Halfway along the outer part of a drone's wing, the two thin skins need something to hold them apart and to tie the main spar to a stiffening web behind it. Measured aft from the back of the main spar in the chord plane: the spar, 4 mm thick, crosses at 26° from square; a 3 mm stiffening web crosses at 78 to 82 mm, at 20°, and is lowered in from above, astride the rib, with a slot in its lower edge that reaches up to 6 mm above the chord plane; the flap's hinge spar begins at 148 mm. The skins lie 16 mm above and 10.5 mm below the chord plane at the front, and 6 mm above and below at the rear. About 11 N of air load comes in through the skins. Left and right wings together use 300 a year.

The load is small, so the rib's real work is to set the skins' spacing and the position of the members it crosses. A flat 3 mm plywood plate, cut by laser, does both. It glues well, and being flat it serves either wing as it is.

- **Front:** a tenon 8 mm high enters a slot in the spar, so the frame finds its place without a jig. The tenon's slot allows for the 26° crossing.
- **Web:** a notch 4.4 mm wide is open at the top and stops 6 mm above the chord plane. The web drops in, and about 15.5 mm of rib remains under it. The width is more than the web's 3 mm because the web passes askew.
- **Rear:** the end is plain and stops at the hinge spar.
- **Skins:** the outline stays 0.1 mm inside them for glue.

A slot 44 by 11 mm between spar and web saves weight.

The model, in build123d:

```python
"""Middle rib, lying flat: x runs aft, y up from the chord plane. The back of the main spar is at x = 557.3, not at 0."""

import math
from build123d import *

WING = [
    (186, 325, 679, 26.5, 17), (280, 327, 679, 26, 15), (360, 328, 679, 25.5, 13), (400, 336, 682, 24.5, 12.5),
    (440, 356, 693, 23.5, 12), (580, 428, 733, 19.5, 11), (700, 492, 768, 16, 10.5), (800, 555, 797, 12.5, 10),
    (865, 614, 815, 10, 9), (920, 684, 831, 6.5, 7.5), (965, 754, 844, 3.5, 5.5), (1002, 822, 854.5, 0.3, 0.3)]
PLY = 3
EDGE = 0.5  # half the room between the skins at the trailing edge
BOND = 0.1
MAIN = (480, 4, 20, 1.5, 700)
SWEEP = 16  # of the trailing edge
ELEVON_IN = 444
HINGE_Y = 637
HINGE_GAP = 1
HINGE_WEB = 4
MID_RIB_X, INNER_SPAR_Y, OUTER_SPAR_SWEEP = 700, 427, 26
SPAR, JOINER_RIB_X, ELEVON_RIB_X = 4, MAIN[4] / 2 - 6, ELEVON_IN - PLY
RIB_TENON = (-1, 7)
OUTER_WEB_Y = 545
OUTER_WEB_SWEEP = 20
WEB_NOTCHES = {JOINER_RIB_X: 11, ELEVON_RIB_X: 10, MID_RIB_X: 6}  # the floors of the ribs' notches


def between(rows, at):
    """The row at a station, on curves through the given rows that never overshoot them."""
    rates = [[(v - u) / (b[0] - a[0]) for u, v in zip(a, b)] for a, b in zip(rows, rows[1:])]
    slopes = [rates[0], *([2 * p * q / (p + q) if p * q > 0 else 0 for p, q in zip(a, b)] for a, b in zip(rates, rates[1:])), rates[-1]]
    if not rows[0][0] <= at <= rows[-1][0]:
        k = -(at > rows[0][0])
        return [v + s * (at - rows[k][0]) for v, s in zip(rows[k], slopes[k])]
    k = max(i for i, row in enumerate(rows[:-1]) if row[0] <= at)
    h = rows[k + 1][0] - rows[k][0]
    t = (at - rows[k][0]) / h
    return [(1 + 2 * t) * (1 - t) ** 2 * a + t * (1 - t) ** 2 * h * p + t * t * (3 - 2 * t) * b + t * t * (t - 1) * h * q
            for a, b, p, q in zip(rows[k], rows[k + 1], slopes[k], slopes[k + 1])]


def steps(start, end, count):
    return [start + (end - start) * k / count for k in range(count + 1)]


def wing_point(rows, side, x, t):
    """A point of the wing section at t squared of the chord: NACA four-digit thickness, with the tail reflexed."""
    _, nose, tail, up, low = between(rows, x)
    s = t * t
    thickness = 2.969 * t - 1.26 * s - 3.516 * s ** 2 + 2.843 * s ** 3 - 1.036 * s ** 4
    high = up * (1.04 - 0.53 * s * s) if side > 0 else low * (0.97 + 0.2 * s)
    return Vector(x, nose + s * (tail - nose), side * (thickness * high + EDGE * s ** 3))


def wing_height(rows, side, x, y):
    _, nose, tail, *_ = between(rows, x)
    return abs(wing_point(rows, side, x, math.sqrt(max(y - nose, 0) / (tail - nose))).Z)


def rib_outline(rows, x, start, end):
    """The outline (y, z) of a rib whose inner face stands at x."""
    nose = max(between(rows, x + dx)[1] for dx in (0, PLY))
    ys = [nose + t * t for t in steps(math.sqrt(max(start - nose, 3)), math.sqrt(end - nose), 18)]
    curves = [[Vector(y, side * (min(wing_height(rows, side, x + dx, y - dy) for dx in (0, PLY) for dy in (0, 0.3)) - BOND)) for y in ys] for side in (1, -1)]
    return Face(Wire([*(Edge.make_spline(c) for c in curves), *(Edge.make_line(curves[0][k], curves[1][k]) for k in (0, -1))]))


def along(place, x, depth=0):
    """How far along a web it crosses x, depth ahead of its aft face."""
    start, step = [(place * Pos(s, 0, depth)).position.X for s in (0, 1)]
    return (x - start) / (step - start)


def patch(across, up, play=0.0):
    """A rectangle between two values on each axis."""
    with BuildSketch(mode=Mode.PRIVATE) as rectangle:
        with Locations((sum(across) / 2, sum(up) / 2)):
            Rectangle(across[1] - across[0] + play, up[1] - up[0] + play)
    return rectangle.sketch


def mortise(place, thickness, x, heights):
    """The slot for a web in the rib at x, which it crosses square or askew."""
    return patch([(place * Pos(along(place, x + dx, depth), 0, depth)).position.Y for dx, depth in ((0, thickness), (PLY, 0))], heights, 0.15)


HINGE = Pos(ELEVON_IN, HINGE_Y, 0) * Rot(0, 0, SWEEP)
HINGE_WEB_PLACE = HINGE * Pos(0, -HINGE_GAP, 0) * Rot(90, 0, 0)
KINK = Pos(ELEVON_IN, INNER_SPAR_Y + SPAR, 0)
OUTER_SPAR_PLACE = KINK * Rot(0, 0, OUTER_SPAR_SWEEP) * Rot(90, 0, 0)
OUTER_WEB_PLACE = Pos(ELEVON_IN, OUTER_WEB_Y, 0) * Rot(0, 0, OUTER_WEB_SWEEP) * Rot(90, 0, 0)


def web_notch(place, x):
    return mortise(place, PLY, x, (WEB_NOTCHES[x], 40))


spar = mortise(OUTER_SPAR_PLACE, SPAR, MID_RIB_X, RIB_TENON).bounding_box()
end = mortise(HINGE_WEB_PLACE, HINGE_WEB, MID_RIB_X, RIB_TENON).bounding_box().min.X
with BuildPart() as rib:
    with BuildSketch():
        add(rib_outline(WING, MID_RIB_X, spar.max.X, end))
        add(patch((spar.min.X, spar.max.X + 1), RIB_TENON))
        add(web_notch(OUTER_WEB_PLACE, MID_RIB_X), mode=Mode.SUBTRACT)
        with Locations((595, 3)):
            SlotOverall(44, 11, mode=Mode.SUBTRACT)
    extrude(amount=PLY)

result = rib.part
```
